Tyre for a two-wheeled robot car that steers by driving its wheels at different speeds and often turns on the spot.

- Rolling radius: 33 mm.
- Rim: a seat 51.4 mm across and 24 mm wide. Round its middle runs a raised band, 53.2 mm across and 20.2 mm wide.
- The car's deck has its edge 14.5 mm from the tyre's middle plane, and must not be touched.
- Weight on the tyre: 1.6 N. Driving force: 0.5 N on a 10° ramp, on dusty classroom floors.
- Pupils fit and replace it by hand, without glue.
- Quantity: 10,000 a year.

To push with 0.5 N under a weight of 1.6 N, the tyre needs a friction of about 0.3, with dust on the floor. Natural rubber gives good grip, and it stretches over the rim by hand. It is pressed and cured round a core, and stripped from it.

The beads are moulded at 50.2 mm and stretch 2.4% on the seat, so no glue is needed. They are 2.2 mm wide and stand on either side of the rim's band with 0.2 mm of play. Between them the tyre is hollow, with 4 mm of rubber under the tread.

The tyre is 25 mm wide and stays 2 mm from the deck. Its crown is part of a sphere of 33 mm radius, so it touches the floor near its middle plane. A turn on the spot then scrubs little. The tread is 100 blocks, 0.7 mm high: two slanted rows in the middle, two straight rows at the shoulders. Dust can gather in the gaps.

The part in build123d (millimetres):

```python
"""Tyre."""

import math
from build123d import *

WHEEL_R = 33
TYRE_W = 25
TREAD_H, TREADS, BLOCK_L, BLOCK_SKEW = 0.7, 25, 5.8, 2.6
CHEVRON, SHOULDER = (1, 5.8), (7.3, 11.4)  # block rows, from the middle of the tread
SHOULDER_R, TYRE_WALL, TYRE_HOLLOW = 2.2, 2.2, 2.6
RIM_R = 25.7
TYRE_STRETCH = 0.6  # the beads are moulded this much under the rim's radius


def polar(r, angle):
    return r * math.cos(angle), r * math.sin(angle)


def tread_section(inset, bead):
    """The tyre's section, inset from the top of its tread blocks; the crown is part of a sphere."""
    top, side, shoulder = WHEEL_R - inset, TYRE_W / 2 + TREAD_H - inset, SHOULDER_R + TREAD_H - inset
    turn = math.asin((side - shoulder) / (top - shoulder))
    (r, z), wall = polar(top, turn), (top - shoulder) * math.cos(turn)
    with BuildSketch(Plane.XZ) as section:
        with BuildLine():
            CenterArc((0, 0), top, -math.degrees(turn), 2 * math.degrees(turn))
            RadiusArc((wall, side), (r, z), shoulder)
            RadiusArc((r, -z), (wall, -side), shoulder)
            Polyline((wall, side), (bead, side), (bead, -side), (wall, -side))
        make_face()
    return section.sketch


def tyre_room():
    with BuildPart() as room:
        Cylinder(RIM_R + TYRE_HOLLOW, TYRE_W - 2 * TYRE_WALL)
        fillet(room.edges().filter_by(GeomType.CIRCLE), 1)
    return room.part


with BuildPart() as skin:
    revolve(tread_section(0, RIM_R), Axis.Z)
with BuildPart() as blocks:
    with BuildSketch(Plane.YZ.offset(WHEEL_R - 5)):
        for way in (1, -1):
            for (a, b), skew in ((CHEVRON, BLOCK_SKEW), (SHOULDER, 0)):
                outline = [(skew - BLOCK_L / 2, way * a), (skew + BLOCK_L / 2, way * a), (BLOCK_L / 2, way * b), (-BLOCK_L / 2, way * b)]
                Polygon(*outline[::way], align=None)
    extrude(amount=6)
    add(skin.part, rotation=(0, 0, 180), mode=Mode.INTERSECT)
with BuildPart() as tyre:
    revolve(tread_section(TREAD_H, RIM_R - TYRE_STRETCH), Axis.Z)
    with PolarLocations(0, TREADS, start_angle=2):
        add(blocks.part)
    add(tyre_room(), mode=Mode.SUBTRACT)

result = tyre.part
```
